Design the joint between a drone's landing leg and the cross brace that ties it to the next leg. Each drone has four such joints; we build 5,000 drones a year.

From the point where the two axes cross at right angles: the leg is a carbon tube, 18 mm outside, that runs straight through. The brace is a light tube, 12 mm outside and 9 inside, cut to suit your joint. The next leg stands parallel, 112 mm away, with the same joint facing this one. The joint must slide along the leg to its place before it is fixed, and the leg must not be drilled here.

If one foot snags in a hard landing, the brace carries about 90 N along its length. Mud, water and spray residue get everywhere.

With no hole allowed in the leg, the joint is a sleeve that slides on and is bonded. The run is 22 mm long and bored 18.3 mm, which leaves 0.3 mm on the diameter for epoxy.

The brace enters a socket bored 12.3 mm, from 12 to 26 mm off the leg's axis. Its 14 mm of bond gives π × 12 × 14 = 528 mm², so 90 N means 0.17 MPa. A shoulder at 12 mm sets how far the brace goes in, and so keeps the legs at their spacing.

Walls are 2.45 mm round both tubes. Behind the brace's shoulder, where the bore narrows to 9 mm, the wall is 4.1 mm. It cools last there and may sink or hold a small void, but 90 N over that ring's 169 mm² is only 0.5 MPa. Gussets 2.4 mm thick fill both corners between run and branch, where a sideways knock would crack it.

PA6-GF30 is stiff and takes knocks and mud. The mould needs three slides, one from each end of the run and one in the branch.

The part in CadQuery (millimetres):

```python
"""Brace tee."""

import cadquery as cq

BOND = 0.3
TUBE_WALL = 1.5
LEG_D = 18
BRACE_D = 12
SOCKET_WALL = 2.6
BRACE_RUN = 11
BRACE_REACH = 26
BRACE_STOP = 12

ALONG_X = "YZ"  # sketch axes y and z
ALONG_Y = "ZX"


def tee(run_d, run, branch_d, reach, stop):
    """Slides on a tube along x and takes the end of another, which comes from +y."""
    branch = cq.Workplane(ALONG_Y).circle(branch_d / 2 + SOCKET_WALL).extrude(reach)
    gussets = (
        cq.Workplane("XY")
        .polyline([(1 - run, 0), (run - 1, 0), (run - 1, run_d / 2 + SOCKET_WALL), (branch_d / 2 + 1, reach - 4),
                   (-branch_d / 2 - 1, reach - 4), (1 - run, run_d / 2 + SOCKET_WALL)])
        .close()
        .extrude(1.2, both=True)
    )
    run_bore = cq.Workplane(ALONG_X).circle((run_d + BOND) / 2).extrude(run, both=True)
    socket = cq.Workplane(ALONG_Y).workplane(offset=stop).circle((branch_d + BOND) / 2).extrude(reach - stop)
    passage = cq.Workplane(ALONG_Y).circle(branch_d / 2 - TUBE_WALL).extrude(stop)
    return (
        cq.Workplane(ALONG_X)
        .circle(run_d / 2 + SOCKET_WALL)
        .extrude(run, both=True)
        .union(branch)
        .union(gussets)
        .cut(run_bore)
        .cut(socket)
        .cut(passage)
    )


BRACE_TEE = (LEG_D, BRACE_RUN, BRACE_D, BRACE_REACH, BRACE_STOP)

result = tee(*BRACE_TEE)
```
